Fuses and main switch of a mobile robot are reached through an opening in its flat rear wall. The cover for that opening also lets the cooling air out.

Datum: the opening's centre, y up.

- Opening: 180 × 250 mm, corners 10 mm, in a 2 mm wall.
- M4 nuts in the wall at x = ±101, y = −135, 0 and 135.
- A fan elsewhere blows air in through a ring of 76 mm outside and 35 mm inside diameter; the outlet should not throttle it. Warm air gathers in the upper half.
- No finger may get in (IP20).
- Other fittings on the wall leave x = ±155 and y = −150 to 165 free.
- Load: an occasional knock or a hand leaning on it. Dry, indoors.
- One per robot, 60 a year; visible, in the body's colour.

A flat plate is enough, since the wall behind it is flat and six screws hold it. It is laser-cut from 2 mm 5052-H32 and powder coated, with no bends.

At 220 × 290 mm it laps the opening by 20 mm all round. The nuts sit 11 mm outside the opening's side edges, so the lap must cover them and still leave metal outside: from the holes' centres to the edge it is 9 mm at the sides and 10 mm at top and bottom. The holes are 4.5 mm, and the corners have a 10 mm radius.

For the air, the fan's ring has π/4 × (76² − 35²) = 3,570 mm². Six slots of 120 × 5 mm with round ends open the same 3,570 mm². They lie from 40 to 100 mm above the centre, where the warm air is. A width of 5 mm keeps fingers out, and 7 mm of metal between slots keeps the plate stiff.

CAD program (build123d, mm):

```python
"""Service panel."""

from build123d import *

SHEET = 2  # the plate's thickness
CLEAR = {3: 3.4, 4: 4.5, 5: 5.5, 6: 6.6}  # ISO 273, medium
PANEL_W = 220
PANEL_H = 290
PANEL_HOLES = [(x, z) for x in (-101, 101) for z in (-135, 0, 135)]
UP = (Align.CENTER, Align.CENTER, Align.MIN)
CUT = Mode.SUBTRACT
CENTRE = [(0, 0)]


def above(z, points=CENTRE):
    """Places on a face that looks up."""
    return [Pos(x, y, z) for x, y in points]


def rod(d, z0, z1, at=CENTRE, mode=Mode.ADD):
    with Locations(*above(z0, at)):
        Cylinder(d / 2, z1 - z0, align=UP, mode=mode)


def bore(d, z0, z1, at=CENTRE):
    rod(d, z0, z1, at, CUT)


def slab(w, l, z0, z1, at=CENTRE, r=0, mode=Mode.ADD):
    with BuildSketch(Plane.XY.offset(z0)) as outline:
        with Locations(*at):
            SlotOverall(max(w, l), min(w, l), rotation=90 * (l > w)) if 2 * r == min(w, l) else RectangleRounded(w, l, r) if r else Rectangle(w, l)
    extrude(outline.sketch, z1 - z0, dir=(0, 0, 1), mode=mode)


with BuildPart() as panel:
    slab(PANEL_W, PANEL_H, 0, SHEET, r=10)
    bore(CLEAR[4], 0, SHEET, PANEL_HOLES)
    slab(120, 5, 0, SHEET, [(0, 40 + 12 * k) for k in range(6)], 2.5, CUT)  # air outlet

result = panel.part
```
